Design the spring of the left temple for rimless glasses: the piece that runs from the hinge to behind the ear and grips the head.

Datum: the hinge axis; x outward, y rearward, z up.

- It turns through 87° on a 1.37 mm plain screw shank, in a fork 1.3 mm high that also holds a 0.15 mm washer on each side. The fork's floor, at y = −1.6, is the opening stop; its outer side is at x = 1.5.
- Decorative ribs 1.5 mm wide are welded above and below, from y = 4 to 33, centred at x = 0.55.
- A round tip is welded on 126 mm along the length. It has a 1.8 mm mouth and a socket 1.2 mm in bore and 3.5 mm deep.
- It follows the head inward from about y = 85 and turns down by about 40° behind the ear, from about y = 97.
- A head pushes it outward with 0.8 N at 96 mm. It should flex and take no set.
- It rests on skin, so it must resist sweat and release no nickel.
- 10,000 of this hand a year.

I cut this from 1 mm titanium grade 2 sheet, laid flat in the fork: with the two washers it fills the 1.3 mm gap. The laser gives the eye, the taper and the inward sweep in one outline, and only the ear bend, 30 mm in radius, has to be rolled.

The eye's hole is 1.4 mm H9, for small play on the shank. Its heel is square and meets the fork floor as far out as x = 1.5, so the 77 N·mm at the hinge becomes 51 N on the screw.

The front is up to 2.2 mm wide under the ribs. Behind them it narrows to 1.4 mm at 45 mm and 1.2 mm from 65 mm, so the rear flexes. The highest stress is near 45 mm: 0.8 × 51 / 0.28 = 146 MPa, against a yield of 275. Past the ear bend it flares to 1.8 mm to meet the tip's mouth, and a 0.6 mm wide, 3 mm long tang enters the socket.

CAD program (CadQuery, mm):

```python
"""Left temple shaft."""

from math import degrees, radians
import cadquery as cq

BARREL_R = 1.5
FORK_FLOOR = 1.6
EYE_HOLE = 1.4
SHEET_T, SHAFT_W, SHAFT_CORNER, SHAFT_OUT, EYE_R, NECK_Y = 1, 1.2, 0.35, 0.55, 1.4, 3
SWEEP_FROM, SWEEP_R, SWEEP = 85, 60, 19  # the blank curves inward
BEND_FROM, BEND_R, BEND = 97.5, 30, 41.4  # and is bent down behind the ear
NECK = 2 * (BARREL_R - SHAFT_OUT)
BLADE = [(NECK_Y, NECK, 0.1), (10, 2.2, 0.15), (33, 2.2, 0.2), (45, 1.4, 0.3), (65, SHAFT_W, SHAFT_CORNER),
         (SWEEP_FROM, SHAFT_W, SHAFT_CORNER)]  # y, width, corner
MOUTH_D = 1.8
FLARE = [(121, SHAFT_W, SHAFT_CORNER), (126, MOUTH_D, SHAFT_CORNER)]  # length from the hinge, width, corner
TANG_W = 0.6
TANG_L = 3


def on_blank(length):
    """The place on the temple's flat blank, so far from the hinge along its middle."""
    arc = min(max(length - SWEEP_FROM, 0), SWEEP_R * radians(SWEEP))
    return (cq.Location((SHAFT_OUT - SWEEP_R, SWEEP_FROM, 0), (0, 0, degrees(arc / SWEEP_R)))
            * cq.Location((SWEEP_R, length - SWEEP_FROM - arc, 0)))


def on_temple(length):
    """The same place once the blank is bent."""
    flat = on_blank(length)
    arc = min(max(flat.toTuple()[0][1] - BEND_FROM, 0), BEND_R * radians(BEND))
    return (cq.Location((0, BEND_FROM, -BEND_R), (-degrees(arc / BEND_R), 0, 0))
            * cq.Location((0, -BEND_FROM - arc, BEND_R)) * flat)


TAIL = on_temple(FLARE[-1][0]) * cq.Location((0, 0, 0), (-90, 0, 0))


def temple_eye():
    """Its square heel stops on the floor of the fork."""
    heel, inner = -FORK_FLOOR, BARREL_R - NECK
    return (
        cq.Workplane("XY")
        .circle(EYE_R)
        .extrude(SHEET_T / 2, both=True)
        .polyline([(0, -EYE_R), (0.4, heel), (BARREL_R, heel), (BARREL_R, NECK_Y), (inner, NECK_Y), (inner, 0)])
        .close()
        .extrude(SHEET_T / 2, both=True)
    )


def section(length, width, corner):
    """The shaft's rounded cross-section, square to its middle line."""
    upright = cq.Location((0, 0, 0), (90, 0, 0))
    return cq.Sketch().rect(width, SHEET_T).vertices().fillet(corner).moved(on_temple(length) * upright)


def make_left_temple_shaft():
    curve = [(length, SHAFT_W, SHAFT_CORNER) for length in range(SWEEP_FROM, FLARE[0][0] + 1, 3)]
    temple = temple_eye().moveTo(0, 0).circle(EYE_HOLE / 2).cutThruAll()
    for sections in (BLADE, curve, FLARE):
        sketches = [section(*s) for s in sections]
        temple = temple.union(cq.Workplane("XY").placeSketch(*sketches).loft(ruled=sections is not curve))
    tang = cq.Workplane(cq.Plane(TAIL)).box(TANG_W, SHEET_T, TANG_L, centered=(True, True, False))
    return temple.union(tang)


result = make_left_temple_shaft()
```
